- Holds the card brackets and the main board's socket shield at the back of a computer case. 3,000 a year.
- Datum: x from the centreline, y inward from the rear wall's outer face, z from the case's lower edge.
- Rear wall: 1 thick, window x = -107.8 to 201, z = 12.8 to 125. M3 screws from outside at z = 131 (x = -81.5, 46, 173.5) and at (-112, 102.5), (-112, 42), (205, 90), (205, 27.5), (46, 8.1); from below at x = -85 and 0, y = 7.5.
- Supply plate: begins at x = -118.5, going left.
- Floor top z = 2; the wall's lower flange covers it to z = 3, y = 12.5.
- Socket shield: opening 158.75 x 44.45 centred on (-28.4, 36), earthed round its edge.
- Seven cards at 20.32 from x = 65.5: bracket's outer face y = 16, tab underside z = 125.83, tip 10.2 wide ending at z = 5.8. Tab screw 6-32, 9.5 to the left, at y = 10.5. Tabs and screws must lie inside the case.
- Two optional 60 mm exhaust fans, holes 50 apart.

Card tabs point towards the rear, so the face has to stand back from the wall if they are to stay inside. I set it at y = 15 and fold a shelf back to the wall at the tabs' height. The cards' screws go down into extruded 6-32 collars in that shelf.

It is one piece of 1.0 mm DC01 steel, turret punched, so socket opening and slots keep their spacing. Powder coat leaves the socket border, card screw seats, collar threads and clinch nut holes bare, so that the M3 screws earth the module to the rear wall.

The card openings are 13 mm wide and run up through the shelf's bend. At the foot, a ledge with 11 mm slots catches the tips, then turns down to close the gap to the floor. Ribs 0.6 mm high stiffen the webs between openings.

The left lip turns inward, because the supply plate leaves only 1.3 mm outside it; the right lip turns outward. Three clinch nuts take the top screws, collars the rest. Two slotted grilles with countersunk holes seat the optional fans and let air out without them.

The model, in CadQuery:

```python
"""Rear module."""

import math
import cadquery as cq

T, R = 1, 1  # sheet and inside bend radius; the brushed break of its cut edges is left off
BEND = R + T  # what a bend takes from an outside size
PLAY = 0.3  # between flanges that slide over each other
COLLAR = 1  # height of an extruded, tapped collar
FLOOR = 2 * T  # top of the floor; the front panel's flange lies under it
LOW_ROW = 8.1
RECESS = 15
DATUM_X = 183
STANDOFF_L = 10
SPACER_L = 5
POST_TOP = FLOOR - T + STANDOFF_L
BOARD_Z, BOARD_T = POST_TOP + SPACER_L, 1.57
IO_W = 158.75
IO_H = 44.45
IO_X, IO_Z = DATUM_X - 131.98 - IO_W / 2, BOARD_Z - 2.24 + IO_H / 2
MODULE_X, MODULE_LIP_X = (-117.2, 199), (-108.9, 210)
SHELF = BOARD_Z + BOARD_T + 108.26  # PCIe: underside of a seated card's tab
SHELF_LIP, SILL_LIP, SILL_END = 136.5, 11.2, 53
HIGH_ROW = 131
FOOT_Z, FOOT_W, RELIEF = 7.5, 7.5, 2  # the ledge that takes the brackets' tips, and turns down to close on the floor
GRILLE_X, GRILLE_R, GRILLE_ROWS, GRILLE_PITCH, GRILLE_SLOT, GRILLE_WEB = (-61.5, 3.5), 26, 9, 6, 3, 4
GRILLE_Z = 94
REAR_FAN_PITCH = 50  # fan 60
SHIELD_HOLES, SHIELD_HOLE = [(-95.2, 61.6), (37.3, 61.6)], 3
SLOT_PITCH, SLOT_W, SLOT_FOOT = 20.32, 13, 25.4  # PCI
SLOT_X = [65.5 + i * SLOT_PITCH for i in range(7)]
WEB_X = [x + SLOT_PITCH / 2 for x in SLOT_X[:-1]]
RIB, RIB_Z = (94, 2, 0.6), 71  # length, width, height
POCKET_Z, POCKET_WEB, TIP_SLOT = (12.5, 17), 4.5, 11
TAB_SCREW = (-9.5, -5.5)
REAR_SCREW = (3, 0.5, 4, 7, 1.4)
SLOT_SCREW = (3.5, 0.794, 4.8, 6.8, 2.4)  # 6-32 UNC
FLUSH_SCREW = (3, 0.5, 5, 5, 0)
FAN_SCREW = (5, -2, 10, 6.7, 0)
SINK = 0.7  # depth of a coined countersink, in thicknesses
NUTS = {3: (6.3, 1.5, 4.2), 4: (7.9, 2, 5.4)}

NUT_SEATS = [(46 + k * 127.5, HIGH_ROW) for k in (-1, 0, 1)]
MODULE_SEATS = [(-112, 102.5), (-112, 42), (205, 90), (205, 27.5), (46, LOW_ROW)]
SILL_SEATS = [(x, 7.5) for x in (-85, 0)]  # through floor and rear wall into the module
REAR_FAN_SEATS = [(x + i * REAR_FAN_PITCH / 2, GRILLE_Z + j * REAR_FAN_PITCH / 2)
                  for x in GRILLE_X for i in (-1, 1) for j in (-1, 1)]
SLOT_SEATS = [(x + TAB_SCREW[0], RECESS + T + TAB_SCREW[1]) for x in SLOT_X]
RIB_SEATS = [(x, RIB_Z) for x in WEB_X]


def folded(plane, middle_line, start, end, t=T, r=R):
    """A sheet bent along its middle line, from start to end along the plane's normal."""
    legs = list(zip(middle_line, middle_line[1:]))

    def side(offset):
        """Both ends of each straight leg, on one side of the middle line."""
        points = []
        for i, ((x0, y0), (x1, y1)) in enumerate(legs):
            length = math.hypot(x1 - x0, y1 - y0)
            ux, uy = (x1 - x0) / length, (y1 - y0) / length
            a = r + t / 2 if i > 0 else 0
            b = r + t / 2 if i < len(legs) - 1 else 0
            points.append((x0 + ux * a - uy * offset, y0 + uy * a + ux * offset))
            points.append((x1 - ux * b - uy * offset, y1 - uy * b + ux * offset))
        return points

    there, back = side(t / 2), side(-t / 2)[::-1]
    outline = cq.Workplane(plane).workplane(offset=start).moveTo(*back[-1])
    for points in (there, back):
        outline = outline.lineTo(*points[0]).lineTo(*points[1])
        for bend_end, leg_end in zip(points[2::2], points[3::2]):
            outline = outline.tangentArcPoint(bend_end, relative=False).lineTo(*leg_end)
    return outline.close().extrude(end - start)


def upright(y):
    return cq.Workplane("XZ", origin=(0, y, 0))


def panel(sketch, xs, ys):
    """A rectangle between two pairs of edges."""
    return sketch.pushPoints([(sum(xs) / 2, sum(ys) / 2)]).rect(xs[1] - xs[0], ys[1] - ys[0])


def tap(body, seats, screw, depth):
    """Extruded, tapped collars, from the sheet's face to a signed depth along the workplane's normal."""
    collars = seats.circle((screw[0] + T) / 2).extrude(depth)
    holes = seats.circle(screw[0] / 2).extrude(depth)
    return body.union(collars).cut(holes)


face, lip, shelf, sill, foot = RECESS + T / 2, T + T / 2, SHELF - T / 2, FLOOR + T + T / 2, FOOT_Z + T / 2
left, right = MODULE_X[0] + T / 2, MODULE_X[1] - T / 2
first, last, knee, toe = MODULE_X[0] + BEND, MODULE_X[1] - BEND, FOOT_Z + BEND, face + FOOT_W

module = (
    folded("YZ", [(lip, SHELF_LIP), (lip, shelf), (face, shelf), (face, knee)], first, last)
    .union(folded("XY", [(MODULE_LIP_X[0], lip), (left, lip), (left, face), (right, face), (right, lip),
                         (MODULE_LIP_X[1], lip)], SILL_LIP + T, SHELF - BEND))
    .union(folded("YZ", [(face, knee), (face, sill), (lip, sill), (lip, SILL_LIP)], first, SILL_END))
    .union(folded("YZ", [(face, SLOT_FOOT), (face, foot), (toe, foot), (toe, FLOOR + PLAY)],
                  SILL_END + RELIEF, last))
)

openings = (
    upright(RECESS + T)
    .pushPoints([(IO_X, IO_Z)]).rect(IO_W, IO_H)
    .pushPoints(SHIELD_HOLES).circle(SHIELD_HOLE / 2)
)
for row in range(GRILLE_ROWS):
    z = (row - GRILLE_ROWS // 2) * GRILLE_PITCH
    length = round(math.sqrt(GRILLE_R ** 2 - z ** 2) - GRILLE_WEB / 2)
    openings = openings.pushPoints(
        [(x + i * (length + GRILLE_WEB) / 2, GRILLE_Z + z) for x in GRILLE_X for i in (-1, 1)]
    ).slot2D(length, GRILLE_SLOT)
starts = [SILL_END + T] + [x + POCKET_WEB / 2 for x in SLOT_X]
ends = [x - POCKET_WEB / 2 for x in SLOT_X] + [last - BEND]
for xs in zip(starts, ends):
    openings = panel(openings, xs, POCKET_Z)
module = module.cut(openings.extrude(T))

slots = upright(RECESS + T + R + 0.2)  # card openings and tip slots run through their bends
for x in SLOT_X:
    slots = panel(slots, (x - SLOT_W / 2, x + SLOT_W / 2), (SLOT_FOOT, SHELF))
    slots = panel(slots, (x - TIP_SLOT / 2, x + TIP_SLOT / 2), (FOOT_Z, knee + 0.2))
module = module.cut(slots.extrude(2 * R + T + 0.7))

rib_length, rib_width, rib_height = RIB
ribs = (
    upright(RECESS)
    .pushPoints(RIB_SEATS)
    .slot2D(rib_length + 2 * rib_height, rib_width + 2 * rib_height, 90)
    .extrude(rib_height, taper=45)
)
module = module.union(ribs).cut(ribs.translate((0, T, 0)))

module = (
    module.copyWorkplane(upright(RECESS))
    .pushPoints(REAR_FAN_SEATS)
    .cskHole(FAN_SCREW[3] - 2 * SINK * T, FAN_SCREW[3], 90, depth=T)
)

# holes for clinch nuts
module = module.cut(upright(T).pushPoints(NUT_SEATS).circle(NUTS[REAR_SCREW[0]][2] / 2).extrude(-T))

module = tap(module, upright(T).pushPoints(MODULE_SEATS), REAR_SCREW, -(T + COLLAR))
module = tap(module, cq.Workplane("XY", origin=(0, 0, FLOOR + T)).pushPoints(SILL_SEATS), FLUSH_SCREW, T + COLLAR)
module = tap(module, cq.Workplane("XY", origin=(0, 0, SHELF)).pushPoints(SLOT_SEATS), SLOT_SCREW, -(T + COLLAR))

result = module
```
